Guests at a buffet lift this lid off a round soup pot with one hand, so lid and knob together should need less than 4 N. The pot's rolled rim is 232.3 mm across outside, its top slopes down outward at 25°, and the mouth inside is 221 mm across. The lid must stay centred on the rim and still drop on easily at any angle. A ladle stays in the pot while the lid is on; its flat handle is 30 mm wide and 10 mm thick and leans against the inside of the pot's mouth. At the centre, a knob with a flat 35 mm base is held by an M4 screw from below. Steam condenses on the underside and should drip back into the food. The lid is washed daily, and 4,000 are made a year.

A disc of 304 stainless, 0.61 mm thick, is pressed in one stroke, then trimmed and polished. It weighs about 46,000 mm² × 0.61 mm × 7.9 g/cm³ = 0.22 kg, or 2.2 N, which leaves room for the knob.

The outer zone slopes at 25° and lies on the rim. Beyond it the edge turns down at 70° to a diameter of 237 mm. This lip hangs about 4 mm down round the rim with about 0.6 mm of play, and its slope lets the press tool release.

The centre is sunk by 5 mm. The step stiffens the thin sheet, and the lowest part of the underside over the food is well inside the pot's mouth, so drops fall back in.

The notch is 37 mm wide and runs 20 mm in from the edge. It leaves 12 mm to the pot's wall in the middle, and 11 mm at the edges of the flat handle. It is cut after forming, so that the press does not distort it, and its corners are rounded. The centre hole is 4.5 mm.

CAD program (FreeCAD, mm):

```python
"""Lid."""

import FreeCAD as App
import Part
from FreeCAD import Vector
from math import atan2, cos, hypot, pi, radians, sin, sqrt, tan

T = 0.76
THIN = 0.61
WALL_H = 219
FOOT_H = 13
PLATE_T = 0.91
CLEAR_M4 = 4.5
BASE = FOOT_H + PLATE_T
TOP = BASE + WALL_H + T
LID_R, LID_FLOOR_R, LID_STEP_R, LID_CROWN_R, LID_SINK, RIM_ANGLE = 118.5, 92, 97.5, 110, 5, 25
LIP_R, LIP_ANGLE = 116.5, 70  # the edge of the lid turns down and locates it on the rim of the pot
LID_Z = TOP + 57
NOTCH_W, NOTCH_DEPTH = 37, 20


def rounded(points, radii):
    """Edges of an open polyline with rounded corners."""
    edges = []
    start = points[0]
    for before, corner, after, r in zip(points, points[1:], points[2:], radii):
        a = (before - corner).normalize()
        b = (after - corner).normalize()
        half = a.getAngle(b) / 2
        arc_start = corner + a * (r / tan(half))
        arc_mid = corner + (a + b).normalize() * (r / sin(half) - r)
        arc_end = corner + b * (r / tan(half))
        edges.append(Part.LineSegment(start, arc_start).toShape())
        edges.append(Part.Arc(arc_start, arc_mid, arc_end).toShape())
        start = arc_end
    edges.append(Part.LineSegment(start, points[-1]).toShape())
    return edges


def section(points, radii, thickness):
    """Section of a formed sheet: one face runs through the points, the metal lies to its left."""
    normals = []
    for (x0, y0), (x1, y1) in zip(points, points[1:]):
        length = hypot(x1 - x0, y1 - y0)
        normals.append(((y0 - y1) / length, (x1 - x0) / length))

    other_face = []
    for (x, y), (ax, ay), (bx, by) in zip(points, normals[:1] + normals, normals + normals[-1:]):
        k = thickness / (1 + ax * bx + ay * by)
        other_face.append((x + k * (ax + bx), y + k * (ay + by)))

    other_radii = []
    for r, (ax, ay), (bx, by) in zip(radii, normals, normals[1:]):
        left_turn = ax * by - ay * bx > 0
        other_radii.append(r - thickness if left_turn else r + thickness)

    near = [Vector(x, 0, y) for x, y in points]
    far = [Vector(x, 0, y) for x, y in reversed(other_face)]
    edges = rounded(near, radii)
    edges.append(Part.LineSegment(near[-1], far[0]).toShape())
    edges += rounded(far, other_radii[::-1])
    edges.append(Part.LineSegment(far[-1], near[0]).toShape())
    return Part.Face(Part.Wire(edges))


def turned(profile):
    return profile.revolve(Vector(0, 0, 0), Vector(0, 0, 1), 360)


def rim_z(r):
    """Height of the cone on which the lid lies."""
    return LID_Z + LID_SINK - (r - LID_CROWN_R) * tan(radians(RIM_ANGLE))


def lip_z(r):
    """Height of the lip's inner face above the floor of the lid."""
    return rim_z(LIP_R) - LID_Z - (r - LIP_R) * tan(radians(LIP_ANGLE))


def lid_section(edge_r=LID_R):
    # starts at the edge of the central screw hole
    return section([(CLEAR_M4 / 2, 0), (LID_FLOOR_R, 0), (LID_STEP_R, LID_SINK), (LID_CROWN_R, LID_SINK), *((r, lip_z(r)) for r in (LIP_R, edge_r))], [4, 3, 6, 3], THIN)


# the notch has 3 mm corners inside and 6 mm corners at the edge of the lid
notch_x, notch_y = NOTCH_W / 2, NOTCH_DEPTH - LID_R
corner_x = notch_x + 6
corner_y = -sqrt((LID_R - 6) ** 2 - corner_x**2)
edge_x, edge_y = (c * LID_R / (LID_R - 6) for c in (corner_x, corner_y))

# middle of the 6 mm arc
mid_angle = (atan2(corner_y, corner_x) - pi) / 2
mid_x, mid_y = corner_x + 6 * cos(mid_angle), corner_y + 6 * sin(mid_angle)

edges = rounded(
    [
        Vector(notch_x, corner_y, 0),
        Vector(notch_x, notch_y, 0),
        Vector(-notch_x, notch_y, 0),
        Vector(-notch_x, corner_y, 0),
    ],
    [3, 3],
)
edges += [
    Part.Arc(Vector(-notch_x, corner_y, 0), Vector(-mid_x, mid_y, 0), Vector(-edge_x, edge_y, 0)).toShape(),
    Part.Arc(Vector(-edge_x, edge_y, 0), Vector(0, LID_R, 0), Vector(edge_x, edge_y, 0)).toShape(),
    Part.Arc(Vector(edge_x, edge_y, 0), Vector(mid_x, mid_y, 0), Vector(notch_x, corner_y, 0)).toShape(),
]
outline = Part.Face(Part.Wire(edges)).extrude(Vector(0, 0, 2 * LID_SINK))
outline.translate(Vector(0, 0, lip_z(LID_R - THIN)))

result = turned(lid_section()).common(outline)
Part.show(result)
```
